The circuit board at the rear of a robot drive makes about 3.6 W in its transistors, and there is no fan. This part leads the heat past the brake into the drive's aluminium housing. Heights are from the housing's back, radii from the drive's axis.

- Housing: two M3 threads, 5.5 mm deep, 39 mm out and 8 mm apart.
- Brake: 71 mm across, 19 mm high, between housing and board.
- Encoder rings behind the brake: 29 mm across, turning.
- Board: underside at 33. The hot area lies between radii 15.5 and 27.5 and is 20 mm wide. A soft insulating pad, 1 mm thick, should be squeezed to 0.8 mm against it.
- Stay within radius 45.
- No more than 20 K from board to housing.
- Four per arm, 800 a year.

The heat has to go round the brake's corner, so the part is a column with an arm. Milled 6061-T6 conducts well, and the shape needs two set-ups.

The column is 6 mm thick and 20 mm wide. It stands 0.5 mm outside the brake, with its outer face rounded to 42 mm radius. The arm starts at 21 mm, 2 mm above the brake, and is 4.5 mm thick. Its end rises to 32.2 mm, which leaves 0.8 mm for the pad under the board. It stops at radius 15.5, 1 mm clear of the encoder rings.

The arm has about 0.0175/(167 × 90e-6) = 1.2 K/W. The column, less its two holes and the rounding, has 0.023/(167 × 94e-6) = 1.5 K/W. A pad of 3 W/m K adds 1.1 K/W. At 3.6 W that makes about 14 K, before contact losses.

Two M3 × 30 screws pass down through the column and reach 4.5 mm into the housing.

CAD program (CadQuery, mm):

```python
"""Heat bridge large."""

import cadquery as cq

CLEAR = {2: 2.4, 2.5: 2.9, 3: 3.4, 4: 4.5, 5: 5.5, 6: 6.6, 10: 11}
LARGE = dict(name="large", bearing=6805, journal=25, race=37, width=7, inner_d=28.8, waves=4, flats=23.6, boss=42, boss_h=4,
             brake="large", brake_d=71, brake_h=19, brake_pcd=62, brake_screw=16, torque=3.2, watts=9, brake_grams=320, bridge_screw=30)
POST_H = 14
BRIDGE_W = 20
BRIDGE_T = 6
BRIDGE_GAP = 0.5
BRIDGE_THREAD = 4.5
PAD_IN = 15.5
PAD_OUT = 27.5
PAD_FITTED = 0.8


def bridge_sizes(tail):
    """The heat bridge stands on the housing's back beside the brake, and reaches over it; x looks outward."""
    inner = tail["brake_d"] / 2 + BRIDGE_GAP
    return (inner, inner + BRIDGE_T, tail["brake_h"] + 2, tail["bridge_screw"] - BRIDGE_THREAD, tail["brake_h"] + POST_H - PAD_FITTED,
            [(inner + BRIDGE_T / 2, way * BRIDGE_W / 5) for way in (1, -1)])


tail = LARGE

inner, outer, shelf, seat, top, holes = bridge_sizes(tail)
bridge = (
    cq.Workplane("XZ")
    .polyline([(inner, 0), (outer + 1, 0), (outer + 1, seat), (PAD_OUT, seat),
               (PAD_OUT, top), (PAD_IN, top), (PAD_IN, shelf), (inner, shelf)])
    .close()
    .extrude(BRIDGE_W / 2, both=True)
    .intersect(cq.Workplane("XY").circle(outer).extrude(top))
    .cut(cq.Workplane("XY").pushPoints(holes).circle(CLEAR[3] / 2).extrude(top))
)

result = bridge
```
